Behind a wiper camera's housing goes a cover that seals it to IP65 and carries everything inside, so that camera and servo come out together. Measure from the middle of the housing's foot, x sideways and z up. The housing is 82 mm wide and 55 high, and 60 high from x -41 to -8; ears widen its back to 92. Its M3 threads are at x ±37.5, z 3.5; x 37.5, z 51.5; and x -33 and -21, z 56. A 1 mm gasket stands 0.2 proud round the mouth. The camera module has M3 threads at x 16, z 24 and 38, the servo at x -28, z 19 and 37. Its load is their 70 g and the wiper's 0.3 N m. Build 80 a year.

All nine screws enter from behind and the sealing face is flat, so this is a laser-cut plate with no bends. I use 5052 sheet, 3.04 mm thick. It has to press the gasket down by 0.2 mm between screws that stand up to 75 mm apart, and a flat plate of that thickness is simple to keep true.

The outline follows the housing, ears and raised top included, so no edge is left to catch ash. Every hole is 3.4 mm: five clamp the plate to the housing and four hold camera module and servo. Those four open into the sealed space, so sealing washers go under their heads. The servo's 0.3 N m across screws 18 mm apart is only 17 N at each.

CAD program (build123d, mm):

```python
"""Camera back."""

from build123d import *

CAM_W = 82
CAM_L = 55
CAM_H = 55
CAM_STEP = (-8, 5)
CAM_BACK = 3.04
CAM_EAR = 5
CAM_EAR_Z = (12, 42)
CAM_TOP_SCREWS = (-33, -21)
LENS_AT = (16, 33)
WIPER_AT = (-28, 19)
CLEAR = {2: 2.4, 2.5: 2.9, 3: 3.4, 4: 4.5, 5: 5.5, 6: 6.6, 8: 9, 12: 13}
Y = Vector(0, 1, 0)
DOWN = (Align.CENTER, Align.CENTER, Align.MAX)
BOTH = (-1, 1)


def spots(points, out):
    """Places on a face whose outward normal is out."""
    return [Plane(p, z_dir=out).location for p in points]


def four(x, y, z):
    return [(i * x, j * y, z) for i in BOTH for j in BOTH]


def sunk(places, depth):
    return [p * Pos(0, 0, -depth) for p in places]


def drill(places, d, depth, above=0):
    with Locations(*sunk(places, -above)):
        Cylinder(d / 2, depth + above, align=DOWN, mode=Mode.SUBTRACT)


def outline(plane, *corners):
    """A face through corners (u, v) or (u, v, radius)."""
    with BuildSketch(plane) as face:
        Polygon(*[c[:2] for c in corners], align=None)
        for corner in corners:
            if len(corner) > 2:
                fillet(face.vertices().sort_by_distance((*corner[:2], 0))[0], corner[2])
    return face.sketch


BACK_SCREWS = spots([(x, CAM_L + CAM_BACK, CAM_H / 2 + z) for x, z, _ in four(CAM_W / 2 - 3.5, CAM_H / 2 - 3.5, 0) if x > 0 or z < 0]
                    + [(x, CAM_L + CAM_BACK, CAM_H + CAM_STEP[1] - 4) for x in CAM_TOP_SCREWS], Y)
INSERT_SCREWS = spots([(x, CAM_L + CAM_BACK, z + dz) for (x, z), rises in ((LENS_AT, (-9, 5)), (WIPER_AT, (0, 18))) for dz in rises], Y)


def camera_outline(y):
    half, (step, rise) = CAM_W / 2, CAM_STEP
    return outline(Plane.XZ.offset(-y), (-half, 0, 2), (half, 0, 2), (half, CAM_H, 3), (step + rise, CAM_H, 8), (step, CAM_H + rise, 3), (-half, CAM_H + rise, 3))


def camera_ears(y):
    """The flange that stands out at both sides of the back."""
    half, (low, high) = CAM_W / 2, CAM_EAR_Z
    right = [(half, low - 9), (half, low - CAM_EAR, 7.5), (half + CAM_EAR, low, 3), (half + CAM_EAR, high, 3), (half, high + CAM_EAR, 7.5), (half, high + 9)]
    return outline(Plane.XZ.offset(-y), *right, *[(-x, *rest) for x, *rest in reversed(right)])


with BuildPart() as back:
    extrude(camera_outline(CAM_L), -CAM_BACK)
    extrude(camera_ears(CAM_L), -CAM_BACK)
    drill(BACK_SCREWS + INSERT_SCREWS, CLEAR[3], CAM_BACK)

result = back.part
```
